Two drives cross a robot's wrist on one axis. This is the outer one, a hollow gear with another shaft running through it. Distances are from the point where its axis meets that of its mate.
- Mate: 16-tooth straight mitre gear, module 4, at 90 degrees.
- Two 40 × 62 × 12 ball bearings, at 79 to 91 and 109 to 121, pushed on from the far end.
- A spur gear follows, 121 to 140, bore Ø39.98, with a 6 × 6 × 14 key centred at 132.5.
- Inner shaft Ø20, turning at another speed, in two 20 × 26 × 16 needle bearings at 27 to 43 and 124 to 140.
- The next gear begins at 141 and must not be touched.
- 36 N m peak, 2,835 rpm, greased.
- 800 a year.

I make gear and sleeve one piece, since a separate gear would need one more joint, with its own play, between teeth and bearing. It is turned in 16MnCr5. The teeth are milled, the piece is case-hardened, and the seats are ground.

The teeth are 12 mm wide on a cone distance of 45 mm, under a third, so their small ends stay strong. Behind them a Ø46 neck gives the first bearing its shoulder at 79. From there one Ø40.02 seat takes both bearings and the spur gear, so all of them are pressed on from the same end.

Inside, each end has a seat for a needle bearing, and the bore between is Ø22, 1 mm clear of the shaft. The key lies over the outer needle bearing. Its 3.5 mm seat leaves 3.5 mm of steel, so it can't go deeper. The sleeve ends at 140.6, 0.4 mm short of the next gear.

The part in FreeCAD (millimetres):

```python
"""Bevel gear sleeve."""

import math
import FreeCAD as App
import Part
from FreeCAD import Vector

PRESS = 0.02
EDGE = 0.5  # lead-in chamfer of turned pieces
X, Y, Z = Vector(1, 0, 0), Vector(0, 1, 0), Vector(0, 0, 1)


def spin(points):
    """Revolves the (r, z) outline about z."""
    corners = [Vector(r, 0, z) for r, z in points]
    section = Part.Face(Part.makePolygon([*corners, corners[0]]))
    return section.revolve(Vector(0, 0, 0), Z, 360)


def steps(start, *lands, bore=False, edge=EDGE):
    """A contour from z = start through (diameter, up to z) lands, with its corners chamfered."""
    points, sign = [], 1 if bore else -1
    for k, (d, end) in enumerate(lands):
        r, near = d / 2, [lands[j][0] / 2 if 0 <= j < len(lands) else None for j in (k - 1, k + 1)]
        first, last = (n is None or (n - r) * sign > 1.5 * edge for n in near)
        points += [(r + sign * edge, start), (r, start + edge)] if first else [(r, start)]
        points += [(r, end - edge), (r + sign * edge, end)] if last else [(r, end)]
        start = end
    return points


def bores(start, *lands):
    return steps(start, *lands, bore=True)


# DIN 6885 A, on the +x side of a shaft along z.
SHORT_KEY = (6, 6, 14, 3.5)  # width, height, length, sunk


def keyseat(diameter, key, z):
    width, height, length, sunk = key
    x, r, half = diameter / 2 - sunk, width / 2, (length - width) / 2
    low, high = z - half, z + half
    profile = Part.Wire([
        Part.LineSegment(Vector(x, r, low), Vector(x, r, high)).toShape(),
        Part.Arc(Vector(x, r, high), Vector(x, 0, high + r), Vector(x, -r, high)).toShape(),
        Part.LineSegment(Vector(x, -r, high), Vector(x, -r, low)).toShape(),
        Part.Arc(Vector(x, -r, low), Vector(x, 0, low - r), Vector(x, r, low)).toShape(),
    ])
    return Part.Face(profile).extrude(X * (diameter - x))


PRESSURE_ANGLE = 20
BEVEL_BACKLASH = 0.025
BEVEL_MODULE, BEVEL_ADDENDUM, BEVEL_BACK = 4, 0.85, 1.4


def half_gap(teeth, module, radius, pressure=PRESSURE_ANGLE, backlash=BEVEL_BACKLASH):
    """Half the angle between two involute flanks at that radius, in radians."""
    pressure = math.radians(pressure)
    roll = math.acos(min(1, module * teeth / 2 * math.cos(pressure) / radius))
    return (math.pi / 2 + backlash) / teeth + math.tan(roll) - roll - math.tan(pressure) + pressure


class Mitre:
    """Straight bevel teeth on a 45 degree cone. Its apex is the origin and the gear's back faces +z."""

    def __init__(self, teeth, face):
        self.teeth = teeth
        self.cone = BEVEL_MODULE * teeth / math.sqrt(2)
        self.toe = 1 - face / self.cone

    def corner(self, height, scale=1.0):
        """(r, z) at that many modules above the pitch cone."""
        return tuple(round(scale * (self.cone + s * height * BEVEL_MODULE) / math.sqrt(2), 1) for s in (1, -1))


SMALL_MITRE = Mitre(16, 12)


def mitre_blank(mitre, outside, inside):
    tip, floor = mitre.corner(BEVEL_ADDENDUM, mitre.toe), mitre.corner(-BEVEL_BACK, mitre.toe)
    back = mitre.corner(-BEVEL_BACK)
    outer = [tip, mitre.corner(BEVEL_ADDENDUM), back, *steps(back[1], *outside)[1:]]
    inner = [(tip[0] - 0.5, tip[1]), floor, *bores(floor[1], *inside)]
    return spin(outer + inner[::-1])


def mitre_gap(mitre):
    """A tooth space at the heel: its flank from the tip down, and the middle of its round root."""
    spread = mitre.teeth * math.sqrt(2)
    flank = []
    for h in (1.1, 0.1, -0.65):
        r = mitre.cone + h * BEVEL_MODULE
        angle = half_gap(spread, BEVEL_MODULE, r)
        flank.append(Vector(r * math.sin(angle), r * math.cos(angle) - mitre.cone, 0))
    arc = Part.Arc(*flank).toShape()
    down = arc.tangentAt(arc.LastParameter)
    radius = flank[2].x / -down.y
    return flank, Vector(0, flank[2].y - radius * (1 + down.x), 0)


def mitre_spaces(mitre):
    """Each space is a cone from the apex, with a round root for the ball mill"""
    flank, root = mitre_gap(mitre)
    other = [Vector(-p.x, p.y, 0) for p in flank]
    heel = Vector(1, 0, 1).normalize() * mitre.cone
    outward = Vector(1, 0, -1).normalize()
    sections = []
    for k in (mitre.toe - 0.04, 1.04):
        a, b, c, d, e, f, g = [(heel + Y * p.x + outward * p.y) * k for p in (*flank, root, *other[::-1])]
        sections.append(Part.Wire([
            Part.Arc(a, b, c).toShape(),
            Part.Arc(c, d, e).toShape(),
            Part.Arc(e, f, g).toShape(),
            Part.LineSegment(g, a).toShape(),
        ]))
    one = Part.makeLoft(sections, True, True)
    return [one.rotated(Vector(0, 0, 0), Z, (k + 0.5) * 360 / mitre.teeth) for k in range(mitre.teeth)]


BEARINGS = {  # bore, outside, width, grams
    "6908": (40, 62, 12, 112),
}
NEEDLES = (26, 16)
CROSS_SHAFT_D, SLEEVE_D = 20, BEARINGS["6908"][0]
CARRIER_FROM = 79
J5_SIDE_SPUR_START = 141
SLEEVE_END = J5_SIDE_SPUR_START - 0.4
SLEEVE_KEY = 132.5
NEEDLE_PLACES = (27, 124)

sleeve = mitre_blank(
    SMALL_MITRE, [(46, CARRIER_FROM), (SLEEVE_D + PRESS, SLEEVE_END)],
    [(NEEDLES[0] - PRESS, NEEDLE_PLACES[0] + NEEDLES[1]), (CROSS_SHAFT_D + 2, NEEDLE_PLACES[1]), (NEEDLES[0] - PRESS, SLEEVE_END)],
)
sleeve = sleeve.cut(keyseat(SLEEVE_D, SHORT_KEY, SLEEVE_KEY))
sleeve = sleeve.cut(mitre_spaces(SMALL_MITRE))

result = sleeve.removeSplitter()
Part.show(result)
```
